- Floor of a 10.6 kg benchtop centrifuge; 4,000 a year. Datum: rotor axis, underside; x right, y rear, z up, in mm.
- Feet, M4: (±85, −115), (±85, 130).
- Motor on three M6 mounts: radius 58, at 30, 150, 270°.
- Steel burst ring: tabs 12 × 3.04, 1.5 long, mid-radius 103, at 12, 168, 270°.
- Lid latch, M4: (−0.8, −138), (−0.8, −118), (−21.4, −116); pulls up with 130 N, needs ±1 setting in y.
- Main board: M3 posts 135 × 93 apart, centre (−35, 102).
- Brake resistor, M3: (94, −101), (94, −11). Earths, M4: (74, 56), (70, −8), (98, 60).
- C14 inlet: opening 47.5 × 27.5, centre (74, 163, 28), leaning 11° forward; clips for 2 mm panels.
- Housing: M4 side screws at (±113, −100, 11), (±117, 118, 17); walls lean in 1°, spread 1.1° rearward.
- Cooling air enters here for a 60 mm opening above.

Motor, burst ring and latch all pull on this plate, so it is steel: 1.9 mm DC01, laser cut and folded. It is zinc plated after the ring is welded on, because welding would burn off an earlier coat.

Edges turned up on all four sides stiffen it. The side flanges fold to 91° and follow the 1.1° spread, so they lie flat on the housing's walls. They rise higher only at the screws, where 5.4 mm holes take pressed-in M4 nuts. The rear edge rises to a 64 × 44 mm panel round the inlet. Its clips expect 2 mm, so their hold in 1.9 mm needs a check.

Slots of 12.6 × 3.54 mm place the ring for welding. The latch's slots, 4.5 × 6.5 mm, give its ±1 mm of setting.

The 35 air slots open 32 cm², against 28 cm² for the 60 mm opening above, so the base isn't the tightest point.

CAD program (CadQuery, mm):

```python
"""Base plate."""

from math import cos, radians, sin, tan
import cadquery as cq

SIDES = (1, -1)
WALL = 3
HALF_WIDTH = 118.3
SKIRT_Z, SIDE_DRAFT, SIDE_TAPER, REAR_LEAN = 12, 1, 1.1, 11
HINGE_Y, HINGE_Z, HINGE_R = 130, 175, 10
SIDE_SCREW_AT = [(-100, 9), (118, 15)]
REAR_Y = HINGE_Y + HINGE_R / cos(radians(REAR_LEAN)) + (HINGE_Z - SKIRT_Z) * tan(radians(REAR_LEAN))
FOOT_H = 10
BASE_T = 1.9
FEET = [(x, y) for x in (-85, 85) for y in (-115, 130)]
CLINCH_HOLE, STANDOFF_HOLE = 5.4, 4.2


class Fold:  # where a bend starts, the way its flange runs (0 is +y), how far it rises, and its inner radius in thicknesses
    def __init__(self, at, turn, angle, radius=1):
        self.at, self.turn, self.angle, self.radius = at, turn, angle, radius


SIDE_FOLDS = {s: Fold((s * (HALF_WIDTH - WALL - 2 * BASE_T - 0.03), 0), -s * (90 + SIDE_TAPER), 90 + SIDE_DRAFT) for s in SIDES}
FRONT_FOLD, REAR_FOLD = Fold((0, -168), 180, 90), Fold((0, REAR_Y - 7.6), 0, 90 + REAR_LEAN)
INLET_AT = (74, 24)
INLET_CUT = (47.5, 27.5)
VENT_X, VENT_Y, VENT_PITCH, VENT_COUNT = 48, -42, 7, 9
BAY_VENT_Y, BAY_VENT_COUNT = 152, 17  # this air passes the main board on its way to the 60 mm opening above
GUARD_R = 101.5
GUARD_T = 3.04
GUARD_LEGS = (12, 168, 270)
GUARD_TAB = (12, 1.5)
MOUNT_R = 58
MOUNT_ANGLES = (30, 150, 270)
MAIN_AT = (-35, 102)
MAIN_POSTS = [(x, y) for x in (-67.5, 67.5) for y in (-46.5, 46.5)]
RESISTOR_AT = (94, -56)
RESISTOR_HOLES = [(0, -45), (0, 45)]
EARTH_STUDS = [(74, 56), (70, -8), (98, 60)]
BRACKET_SCREWS = [(-0.8, -138), (-0.8, -118)]
STAY_SCREW = (-21.4, -116)
LATCH_FEET, BRACKET_SETTING = [*BRACKET_SCREWS, STAY_SCREW], 1  # slots in the base set the hook to the striker


def pos(x, y, z=0):
    return cq.Location((x, y, z))


def turned(axis, angle):
    return cq.Location((0, 0, 0), axis, angle)


X_AXIS, Z_AXIS = (1, 0, 0), (0, 0, 1)
FLANK = {s: pos(s * HALF_WIDTH, 0, SKIRT_Z) * turned(Z_AXIS, s * (90 - SIDE_TAPER)) * turned(X_AXIS, 90 - SIDE_DRAFT) for s in SIDES}


def side_screws(side):
    return [FLANK[side] * pos(side * y, up) for y, up in SIDE_SCREW_AT]


def bend_height(fold, t):
    return (1 + fold.radius) * t


def fold_frame(fold):
    """The frame of a bend on the flat: x along the bend, y away from the floor."""
    return pos(*fold.at) * turned(Z_AXIS, fold.turn)


def flange_place(fold, t):
    """The frame of a flange once bent: x along the bend, y away from it."""
    axis = bend_height(fold, t)
    return fold_frame(fold) * pos(0, 0, axis) * turned(X_AXIS, fold.angle) * pos(0, 0, -axis)


def polar_places(radius, angles):
    return [turned(Z_AXIS, angle) * pos(radius, 0) for angle in angles]


def row(x, y, count):
    return [(x + VENT_PITCH * (i - (count - 1) / 2), y) for i in range(count)]


def shifted(centre, points):
    return [(centre[0] + x, centre[1] + y) for x, y in points]


def strip(centre, length, t):
    return cq.Workplane("XY").moveTo(centre, 0).box(length, 10, t, centered=(True, False, False))


def rounded_plates(points, width, height, radius, t):
    return cq.Workplane("XY").pushPoints(points).rect(width, height).extrude(t).edges("|Z").fillet(radius)


t = BASE_T
front, rear = -140, 158

# floor
edge = [(SIDE_FOLDS[1].at[0] + y * sin(radians(SIDE_TAPER)), y * cos(radians(SIDE_TAPER))) for y in (front, rear)]
half = [(95, FRONT_FOLD.at[1]), *edge, (108, REAR_FOLD.at[1])]
sheet = (
    cq.Workplane("XY")
    .polyline([*half, *[(-x, y) for x, y in reversed(half)]])
    .close()
    .extrude(t)
    .pushPoints(row(-VENT_X, VENT_Y, VENT_COUNT) + row(VENT_X, VENT_Y, VENT_COUNT))
    .slot2D(46, 3, 90)
    .cutThruAll()
    .pushPoints(row(MAIN_AT[0], BAY_VENT_Y, BAY_VENT_COUNT))
    .slot2D(15, 3, 90)
    .cutThruAll()
    .pushPoints(LATCH_FEET)
    .slot2D(2 * BRACKET_SETTING + 4.5, 4.5, 90)
    .cutThruAll()
    .pushPoints(polar_places(GUARD_R + GUARD_T / 2 - 0.1, GUARD_LEGS))
    .rect(GUARD_T + 0.5, GUARD_TAB[0] + 0.6)
    .cutThruAll()
)
for d, holes in (
    (CLINCH_HOLE, FEET),
    (STANDOFF_HOLE, shifted(MAIN_AT, MAIN_POSTS)),
    (3, shifted(RESISTOR_AT, RESISTOR_HOLES)),
    (4, EARTH_STUDS),
    (6.6, polar_places(MOUNT_R, MOUNT_ANGLES)),
):
    sheet = sheet.pushPoints(holes).circle(d / 2).cutThruAll()

# flanges, drawn flat: fold, middle and length of the bend, plate
flanges = []
for side, fold in SIDE_FOLDS.items():
    seen_from = (pos(0, 0, FOOT_H) * flange_place(fold, t)).inverse
    holes = [(seen_from * screw).toTuple()[0][:2] for screw in side_screws(side)]
    middle = -side * (front + rear) / 2
    rail = (
        strip(middle, rear - front, t)
        .union(rounded_plates(holes, 28, 14, 3, t))
        .cut(cq.Workplane("XY").pushPoints(holes).circle(CLINCH_HOLE / 2).extrude(t))
    )
    flanges.append((fold, middle, rear - front, rail))

lip = strip(0, 190, t)
wall = (
    strip(0, 216, t)
    .union(rounded_plates([INLET_AT], 64, 44, 3, t))
    .cut(rounded_plates([INLET_AT], *INLET_CUT, 1, t))
)
flanges += [(FRONT_FOLD, 0, 190, lip), (REAR_FOLD, 0, 216, wall)]

for fold, middle, length, flange in flanges:
    axis = bend_height(fold, t)
    bend = (
        cq.Workplane(cq.Plane(fold_frame(fold) * turned(X_AXIS, 90)))
        .moveTo(middle, t / 2)
        .rect(length, t)
        .revolve(fold.angle, (0, axis, 0), (1, axis, 0))
    )
    sheet = sheet.union(bend).union(cq.Workplane(obj=flange.val().moved(flange_place(fold, t))))

result = sheet
```
